- One of two upright sides of a toy robot's body; it carries a track's two wheels.
- Datum: midway between the axles at axle height; x aft, y up. Axles at x ±43.6.
- Outer skin: glued round the edge, inside radius 15.8 about each axle, straight between.
- Belly cover: 3 mm thick, its upper face at y −14, in a 78 mm opening. It must fit one way round only.
- Cross panel: 51 × 3 mm, top at y 13.5.
- Nose panel: 2 × 9 mm, centred at x −53.6.
- Cell cradle: ears 6 mm wide at x ±21.5, tops at y −2, fitted from below.
- Front axle: nut barrel of 5.5 mm.
- Rear axle: motor housing 14.8 × 12.8 mm, fitted from outside; a board 12 mm wide on the motor hangs to 10 mm below the axle. Two nuts of 3.4 mm, 11.3 mm either side.
- Wheel load about 5 N, 9 mm outside the wall.
- Sound and warmth must escape.
- 2,000 a year.

This wall needs only an outline and through holes, so it is a flat laser-cut piece of 3 mm birch plywood. With no feature on either face, one shape serves left and right.

The outline is a slot shape of 15.7 mm radius, which leaves 0.1 mm for glue under the skin. The belly edge is cut up to y −14 as the cover's seat. One 6 mm peg at x −30 keys the cover.

Cross panel and nose panel get closed slots with 0.2 mm of play; 2.2 mm of wood stays above the cross panel. The cradle's slots are open below, with 0.8 mm lead-ins.

The motor enters board first, so its opening is 15 mm wide and runs from 6.5 mm above the axle to 10.8 mm below. That leaves 2.1 mm of wood beside each nut's hole, the thinnest place. Five upright vents, 8 × 2.6 mm, pass sound and warmth.

The part in build123d (millimetres):

```python
"""Wall. Drawn from the side: x runs aft, y up from the axles."""

from math import pi
from build123d import *

BOTH = (1, -1)
UPWARD = (Align.CENTER, Align.MIN)
DOWNWARD = (Align.CENTER, Align.MAX)
WHEEL_R, TRACK_T, RIB_H = 17.5, 2, 0.5
TEETH, COGS = 12, 30
PITCH_R = WHEEL_R + TRACK_T / 2
PITCH = 2 * pi * PITCH_R / TEETH
WHEELBASE = round((COGS - TEETH) / 2 * PITCH, 1)
AXLE_Y = WHEELBASE / 2
AXLE_Z = WHEEL_R + TRACK_T + RIB_H
PLY = 3  # birch plywood of the frame
THICK, THIN = 6, 2  # birch plywood of the members that take nuts, and of the panels in nose and tail
SKIN = 1.2  # birch aircraft plywood of the shell; thin enough for the laser to cut its slits
PLAY = 0.2  # of a tenon in its mortise
GLUE_LINE = 0.1
LEAD_IN = 0.8
NOSE_R = 17
INNER_R = NOSE_R - SKIN
HATCH_L = 78
WAIST = 27
BRIDGE_W = 51
HATCH_Z = AXLE_Z - NOSE_R
FLOOR_Z = HATCH_Z + PLY
CROSS_Y = 21.5
EAR_Z, EAR_H = 12, 6
KEY_Y, KEY_L = -30, 6  # a peg on each wall lets the hatch seat one way round only
VENT, VENT_PITCH, VENTS, VENT_Z = (8, 2.6), 5, 5, 22  # let sound and warmth out behind the tracks
BOLT_THREAD = 4
MOTOR_W = 12
MOTOR_H = 10
ENCODER_FOOT = 10
CUP_WALL = 1.3
CUP_R = 1.5
CUP = (MOTOR_W + PLAY + 2 * CUP_WALL, MOTOR_H + PLAY + 2 * CUP_WALL)
HOLDER_SCREWS = [(way * 11.3, 0) for way in BOTH]
CAN_H = 12
SONAR_SPACER = 4  # between the sonar's board and the nose panel
CARRIER_DEPTH = NOSE_R - CAN_H + SONAR_SPACER  # from the front axle to the nose panel's back
CARRIER_TENON = 9
BUSH_HOLE = {1.6: 3, 2: 3.4, 4: 5.5}

with BuildPart() as wall:
    with BuildSketch():
        SlotCenterToCenter(WHEELBASE, 2 * (INNER_R - GLUE_LINE))
        with Locations((0, FLOOR_Z - AXLE_Z)):
            Rectangle(HATCH_L, PLY, align=DOWNWARD, mode=Mode.SUBTRACT)
            with Locations((KEY_Y, 0)):
                Rectangle(KEY_L, PLY - SKIN, align=DOWNWARD)
            # the cradle's ears slide up these slots
            with GridLocations(2 * CROSS_Y, 0, 2, 1):
                Rectangle(THICK + PLAY, EAR_Z + EAR_H + PLAY - FLOOR_Z, align=UPWARD, mode=Mode.SUBTRACT)
                Trapezoid(THICK + PLAY + 2 * LEAD_IN, LEAD_IN, 45, align=UPWARD, mode=Mode.SUBTRACT)
        with Locations((0, WAIST / 2)):
            Rectangle(BRIDGE_W + PLAY, PLY + PLAY, align=DOWNWARD, mode=Mode.SUBTRACT)
        with Locations((-AXLE_Y - CARRIER_DEPTH - THIN / 2, 0)):
            Rectangle(THIN + PLAY, CARRIER_TENON + PLAY, mode=Mode.SUBTRACT)
        with Locations((0, VENT_Z - AXLE_Z)), GridLocations(VENT_PITCH, 0, VENTS, 1):
            SlotOverall(*VENT, rotation=90, mode=Mode.SUBTRACT)
        with Locations((-AXLE_Y, 0)):
            Circle(BUSH_HOLE[BOLT_THREAD] / 2, mode=Mode.SUBTRACT)
        # the motor goes in from outside, encoder first
        width, top = CUP[0] + PLAY, (CUP[1] + PLAY) / 2
        with Locations((AXLE_Y, top)):
            RectangleRounded(width, top + ENCODER_FOOT + LEAD_IN, CUP_R, align=DOWNWARD, mode=Mode.SUBTRACT)
        with Locations((AXLE_Y, 0)), Locations(*HOLDER_SCREWS):
            Circle(BUSH_HOLE[2] / 2, mode=Mode.SUBTRACT)
    extrude(amount=PLY)

result = wall.part
```
